This block feeds wash fluid at 2 bar to 96 dispense tubes and draws waste at 0.6 bar of suction from 96 aspirate tubes. Datum is the tube field's middle on the underside, x rearward, y left, z up. Wells lie 9 mm apart, 8 along x and 12 along y; each has an aspirate tube (1.34 mm across, 27.5 long, standing out 13) 1.2 mm ahead of its centre and a dispense tube (0.9 across, 0.6 bore, 13 long, standing out 9) 1.2 mm behind.

A cap is bonded to the rear face at x = 60. It brings fluid in at y = -36, along a slot 106 x 6 mm and 6 mm deep at z = 5.5, and takes waste through an 8 mm port at y = 32, z = 15. Two 5 mm pins enter 28 mm from the rear at y = ±57, z = 21, and two 5 mm screws pass through at y = ±59, z = 12.5. Rubber pegs of 6.2 mm can close front openings at z = 5.5 and 14.5, in line with the wells. All fill levels must agree within 5%; saline is constant; 400 a year.

Two separate networks must reach every well on a 9 mm grid. I drill them: 12 supply channels at z = 5.5 and 12 waste channels at z = 14.5, all 5.5 mm across and open at both ends. That leaves 3.5 mm between neighbours and 3.5 mm between the levels. PVC stands saline, drills cleanly and can be cemented to its cap.

The aspirate tubes pass through the supply channels. Their holes are 1.4 mm up to the web between the levels, then 1.25 mm, so the 1.34 mm tubes press tight there. The dispense holes are 0.95 mm.

A tube leaves 16 mm² of a supply channel free, and eight outlets need 2.3 mm². Even there the speed stays below a seventh of that in the dispense tubes, so its dynamic pressure is under 2% of the outlets' own. The supply gallery counts for more. With the cap's slot it is 16 x 6 mm, or 96 mm², and ten of the twelve channels lie to the left of the inlet. Their outlets need 22.6 mm², which gives 24% of the tubes' speed and about 5.5% of their dynamic pressure. That alone can shift the filling by nearly 3%, of the 5% allowed. Losses past the tubes come on top, so even filling has to be tested.

Cross galleries, 10 mm deep in the rear face, join the channels. The waste gallery's floor lies 0.75 mm below its channels, so they drain. The block is 105 x 128 x 25 mm.

CAD program (FreeCAD, mm):

```python
"""Manifold. Here x = 0 is the front face; the tube field's middle, the brief's datum, lies at x = 45. y and z are the brief's."""

import FreeCAD as App
import Part
from FreeCAD import Vector

WELL_PITCH, ROWS, COLUMNS = 9, 8, 12
WASH_X = 85
HEAD_W = 128
HEAD_H = 25
END_PLATE_X = 27
END_PLATE_T = 13
MANIFOLD_L = 105
MANIFOLD_X = END_PLATE_X + END_PLATE_T
CHANNEL_D, DISPENSE_LEVEL, ASPIRATE_LEVEL = 5.5, 5.5, 14.5
ASPIRATE_HOLE, DISPENSE_HOLE = 1.4, 0.95  # in the underside, where the tubes are glued from outside
WEB_HOLE = 1.25  # between supply and waste the long tubes are pressed in: 0.09 tight, and still 0.03 in the widest hole of H11
WEB_SPOT = DISPENSE_LEVEL + CHANNEL_D / 2 + 0.2  # the underside's drill runs on into the channel's roof and centres the web's
TUBE_LEAD_IN, TUBE_OFFSET = 0.15, 1.2
COLUMN_YS = [(k - (COLUMNS - 1) / 2) * WELL_PITCH for k in range(COLUMNS)]
WELLS = [((k - (ROWS - 1) / 2) * WELL_PITCH, y) for k in range(ROWS) for y in COLUMN_YS]
ASPIRATE_SEATS = [(WASH_X - MANIFOLD_X + x - TUBE_OFFSET, y) for x, y in WELLS]
DISPENSE_SEATS = [(WASH_X - MANIFOLD_X + x + TUBE_OFFSET, y) for x, y in WELLS]
TIES = [(-59, HEAD_H / 2), (59, HEAD_H / 2)]
TIE_HOLE = 5.2
SIDE_WINDOW, SIDE_WINDOW_DEPTH = (94, 9), 8
HEAD_PINS = [(-57, 21), (57, 21)]
HEAD_PIN_HOLE = (5.1, 30)
GALLERIES = [(DISPENSE_LEVEL, 6), (16.5, 11)]
GALLERY_L = 106
GALLERY_DEPTH = 10
DOWN = Vector(0, 0, -1)
FRONT = Vector(-1, 0, 0)
REAR = Vector(1, 0, 0)


def hole(part, points, facing, d, depth, lead_in=0):
    """A hole from each point into the part, against the way its face looks."""
    inward = facing * -1
    part = part.cut([Part.makeCylinder(d / 2, depth, p, inward) for p in points])
    if lead_in:
        part = part.cut([Part.makeCone(d / 2 + lead_in, d / 2, lead_in, p, inward) for p in points])
    return part


def head_slab(length):
    return Part.makeBox(length, HEAD_W, HEAD_H, Vector(0, -HEAD_W / 2, 0))


def channels():
    return [(y, z) for z in (DISPENSE_LEVEL, ASPIRATE_LEVEL) for y in COLUMN_YS]


def galleries(*which):
    pockets = []
    for level, height in which:
        corner = Vector(MANIFOLD_L - GALLERY_DEPTH, -GALLERY_L / 2, level - height / 2)
        pocket = Part.makeBox(GALLERY_DEPTH, GALLERY_L, height, corner)
        along_x = [e for e in pocket.Edges if e.BoundBox.XLength > GALLERY_DEPTH / 2]
        pockets.append(pocket.makeFillet(2.5, along_x))
    return pockets


def side_window(side):
    length, width = SIDE_WINDOW
    r = width / 2
    x1 = MANIFOLD_L / 2 - length / 2 + r
    x2 = MANIFOLD_L / 2 + length / 2 - r
    y = side * HEAD_W / 2
    z = HEAD_H / 2
    outline = Part.Wire([
        Part.LineSegment(Vector(x1, y, z - r), Vector(x2, y, z - r)).toShape(),
        Part.Arc(Vector(x2, y, z - r), Vector(x2 + r, y, z), Vector(x2, y, z + r)).toShape(),
        Part.LineSegment(Vector(x2, y, z + r), Vector(x1, y, z + r)).toShape(),
        Part.Arc(Vector(x1, y, z + r), Vector(x1 - r, y, z), Vector(x1, y, z - r)).toShape(),
    ])
    return Part.Face(outline).extrude(Vector(0, -side * SIDE_WINDOW_DEPTH, 0))


manifold = head_slab(MANIFOLD_L)
manifold = hole(manifold, [Vector(0, y, z) for y, z in channels()], FRONT, CHANNEL_D, MANIFOLD_L)
manifold = manifold.cut(galleries(*GALLERIES))
manifold = hole(manifold, [Vector(0, y, z) for y, z in TIES], FRONT, TIE_HOLE, MANIFOLD_L)
manifold = hole(manifold, [Vector(MANIFOLD_L, y, z) for y, z in HEAD_PINS], REAR, *HEAD_PIN_HOLE)
for side in (-1, 1):
    manifold = manifold.cut(side_window(side))

aspirate_points = [Vector(x, y, 0) for x, y in ASPIRATE_SEATS]  # these pass through the supply channels
manifold = hole(manifold, aspirate_points, DOWN, ASPIRATE_HOLE, WEB_SPOT, TUBE_LEAD_IN)
manifold = hole(manifold, aspirate_points, DOWN, WEB_HOLE, ASPIRATE_LEVEL)
dispense_points = [Vector(x, y, 0) for x, y in DISPENSE_SEATS]
manifold = hole(manifold, dispense_points, DOWN, DISPENSE_HOLE, DISPENSE_LEVEL, TUBE_LEAD_IN)

result = manifold
Part.show(result)
```
